Each end of a cart's drive axle is a steel tube of 100 mm diameter. Two upright plates on each tube join it to a flat pad, which is bolted up to the frame. Design that plate; the tube's axis is the datum.

- The pad's underside lies 92 mm above the axis.
- The two plates of a pair stand 80 mm apart, centre to centre.
- M20 bolt heads with 37 mm washers hang under the pad, 100 mm to each side of the axis.
- The floor is 203 mm below the axis, and 70 mm must stay free.
- Worst load, with the wheel outboard: 186 kN of push on the outer plate and 144 kN of pull on the inner one.
- Tube and pad are of weldable structural steel.
- 160 a year, under the cart, in dirt and oil.

The loads come from a couple over only 80 mm, so they are several times the wheel's own load and change sign between the two plates. Each plate is therefore a closed ring round the tube, welded to it all the way, and not a cradle under or over it.

It is laser cut from 20 mm S355. Above the tube it is 136 mm wide: 186 kN / (136 x 20) = 68 MPa. That width also leaves 13.5 mm to the bolts' washers. Below, it follows a radius of 68 mm, which leaves about 18 mm of steel beside the tube and 135 mm to the floor. The plate is weakest beside the tube: even if all 186 kN came up through the two sides, 186 kN / (2 x 17.8 x 20) = 261 MPa, against a yield of 345 MPa at this thickness.

The bore is 100.4 mm, so the plate slides along the tube to its place. With that play the tube may not bear on the plate, so the weld must carry the push too: with 8 mm fillets on both faces, 186 kN puts about 52 MPa on it. The flat top meets the pad at 92 mm, and is welded to it with 8 mm fillets along both faces. This weld is the shorter one: 186 kN / (2 x 136 x 5.66) = 121 MPa, without counting on the top to bear.

The model, in build123d:

```python
"""Axle saddle, drawn lying flat: the tube's axis is z, and y points up to the pad."""

from build123d import *

GIRDER_Z = 340
SEAT_T = 23
WHEEL_D = 406
AXLE_Z = WHEEL_D / 2
TUBE_D = 100
SADDLE_T = 20
SADDLE_TOP = 136
SADDLE_R = 68
PAD_T = 22
PAD_Z = GIRDER_Z - SEAT_T - PAD_T

with BuildPart() as saddle:
    with BuildSketch():
        Circle(SADDLE_R)
        Rectangle(SADDLE_TOP, PAD_Z - AXLE_Z, align=(Align.CENTER, Align.MIN))
        Circle(TUBE_D / 2 + 0.2, mode=Mode.SUBTRACT)
    extrude(amount=SADDLE_T)

result = saddle.part
```
